Between the input and output gears of a vehicle's drop box runs an idler, supported at both ends. Positions are from the middle of the gear, in mm.

- It meshes with a 17-tooth gear (shift 0.65) on 73.34 centres and a 20-tooth gear (shift 0.8) on 79.77. Both are module 4, cut with a 14.5° hob, 0.35 over basic thickness. Backlash is about 0.4.
- Their teeth span −14 to 14 and −14 to 13.5.
- Roller bearings 25×52×18: outer rings start at ±15.3. The loose inner rings have a 34.7 flange on the gear side, and the cage is 38.7 inside.
- The flanges locate the gear, with 0.3 float each way.
- Peak: 41 kN tangential at each mesh, 42 kN on each bearing. Lasting load is about a fifth of that. Each tooth is bent both ways every turn.
- Splash oil, up to 100 °C.
- 4,800 a year.

Both centre distances suit 17 teeth with a shift of 0.75, 82 mm over the tips. The shift also avoids the undercut that a 14.5° hob would leave on so small a gear.

Since each tooth bends both ways, it needs a hard skin over a tough core: 16MnCr5, carburised to 60 HRC. The teeth are 26 mm wide.

I turn the stubs in one piece with the gear, so there is no pin joint to work loose. At the peak, 42 kN acts 9.3 mm from the shoulder. On a 25 mm stub that gives 42,000 × 9.3/1,534 = 255 MPa in bending, before the rise at the 0.8 mm corner radius.

The shoulders are 37 mm across: they back the 34.7 mm flange and clear the cage. They stand 30 mm apart, which gives the float. Stubs are 25.012 mm for a press fit, and a centre hole in each end lets both be ground true to each other.

CAD program (FreeCAD, mm):

```python
"""Idler gear."""

import FreeCAD as App
import Part
from FreeCAD import Vector
from math import acos, cos, pi, radians, sin, tan

MODULE, PRESSURE_ANGLE = 4, 14.5
IDLER_TEETH = 17
IDLER_SHIFT = 0.75
FULLER = 0.35  # over the basic tooth thickness, from a long-addendum hob; the flanks stay as hobbed, with no gear grinder at hand
TOOTH_EDGE = 0.6  # chamfer at the ends of the tips
IDLER_FACE = 26
GEAR_BACK = -14  # from the middle of the gear to the back of all three gears' teeth
HUB_WIDTH = 30  # over the shoulders
IDLER_HUB_D = 37
EDGE, ROOT = 1, 0.8  # chamfer on turned corners, and radius at the foot of a shoulder
IDLER_CENTRE = (8, 13, 10)  # centre hole: pilot, mouth, depth
ROLLER = (25, 52, 18, 31.5, 34.7)  # NJ2205
SHAFT_TIGHT = 0.012


def polar(r, angle):
    return r * cos(angle), r * sin(angle)


def involute(angle):
    return tan(angle) - angle


IDLER_END = HUB_WIDTH / 2 + ROLLER[2]
IDLER_STUB = ROLLER[0] + SHAFT_TIGHT


def turned(profile):
    """A profile of (radius, z), revolved about Z."""
    points = [Vector(r, 0, z) for r, z in profile]
    face = Part.Face(Part.makePolygon(points + points[:1]))
    return face.revolve(Vector(0, 0, 0), Vector(0, 0, 1), 360)


def centre_cut(pilot, mouth, depth):
    """A centre hole from Z = 0 down, with its countersink and the drill's point."""
    return turned([
        (0, 0),
        (mouth / 2, 0),
        (pilot / 2, (pilot - mouth) / 2 / tan(radians(30))),
        (pilot / 2, -depth),
        (0, -depth - pilot / 2 * tan(radians(20))),
    ])


def tip_d(module, teeth, shift=0):
    return module * (teeth + 2 + 2 * shift)


def half_tooth(r, module, teeth, shift, angle, fuller):
    """Half the angle that an involute tooth takes up at radius r."""
    a = radians(angle)
    roll = acos(min(1, module * teeth / 2 * cos(a) / r))
    return (pi / 2 + 2 * shift * tan(a) + fuller / module) / teeth + involute(a) - involute(roll)


def tooth_gap(module, teeth, shift, angle=PRESSURE_ANGLE, fuller=FULLER):
    """The outline of one gap of a hobbed wheel, on +X."""  # without the radius that the hob leaves at the root
    tip = tip_d(module, teeth, shift) / 2
    radii = [tip + module * k for k in (-2.25, -1.9, -1.5, -1, -0.5, 0.05)]
    left = [Vector(*polar(r, pi / teeth - half_tooth(r, module, teeth, shift, angle, fuller)), 0) for r in radii]
    right = [Vector(p.x, -p.y, 0) for p in reversed(left)]
    left_flank, right_flank = Part.BSplineCurve(), Part.BSplineCurve()
    left_flank.interpolate(left)
    right_flank.interpolate(right)
    outside = Vector(tip + module, 0, 0)
    return Part.Face(Part.Wire([
        left_flank.toShape(),
        Part.LineSegment(left[-1], outside).toShape(),
        Part.LineSegment(outside, right[0]).toShape(),
        right_flank.toShape(),
        Part.LineSegment(right[-1], left[0]).toShape(),
    ]))


stub_r, hub_r = IDLER_STUB / 2, IDLER_HUB_D / 2
tip_r = tip_d(MODULE, IDLER_TEETH, IDLER_SHIFT) / 2
shoulder = HUB_WIDTH / 2
gear_front = GEAR_BACK + IDLER_FACE

IDLER_PROFILE = [
    (0, IDLER_END),
    (stub_r - EDGE / 2, IDLER_END),
    (stub_r, IDLER_END - EDGE),
    (stub_r, shoulder),
    (hub_r, shoulder),
    (hub_r, gear_front),
    (tip_r - TOOTH_EDGE, gear_front),
    (tip_r, gear_front - TOOTH_EDGE),
    (tip_r, GEAR_BACK + TOOTH_EDGE),
    (tip_r - TOOTH_EDGE, GEAR_BACK),
    (hub_r, GEAR_BACK),
    (hub_r, -shoulder),
    (stub_r, -shoulder),
    (stub_r, -IDLER_END + EDGE),
    (stub_r - EDGE / 2, -IDLER_END),
    (0, -IDLER_END),
]

# a radius in each square inside corner
feet = [(stub_r, shoulder), (hub_r, gear_front), (hub_r, GEAR_BACK), (stub_r, -shoulder)]
gear = turned(IDLER_PROFILE)
corners = [
    e for e in gear.Edges
    if isinstance(e.Curve, Part.Circle)
    and any(abs(e.Curve.Radius - r) < 1e-3 and abs(e.Curve.Center.z - z) < 1e-3 for r, z in feet)
]
gear = gear.makeFillet(ROOT, corners)

centre = centre_cut(*IDLER_CENTRE)
gear = gear.cut(centre.translated(Vector(0, 0, IDLER_END)))
gear = gear.cut(centre.mirror(Vector(0, 0, 0), Vector(0, 0, 1)).translated(Vector(0, 0, -IDLER_END)))

outline = tooth_gap(MODULE, IDLER_TEETH, IDLER_SHIFT)
gap = outline.extrude(Vector(0, 0, IDLER_FACE)).fuse(outline.extrude(Vector(0, 0, -IDLER_FACE))).removeSplitter()
for i in range(IDLER_TEETH):
    gear = gear.cut(gap.rotated(Vector(0, 0, 0), Vector(0, 0, 1), (i + 0.5) * 360 / IDLER_TEETH))

result = gear
Part.show(result)
```
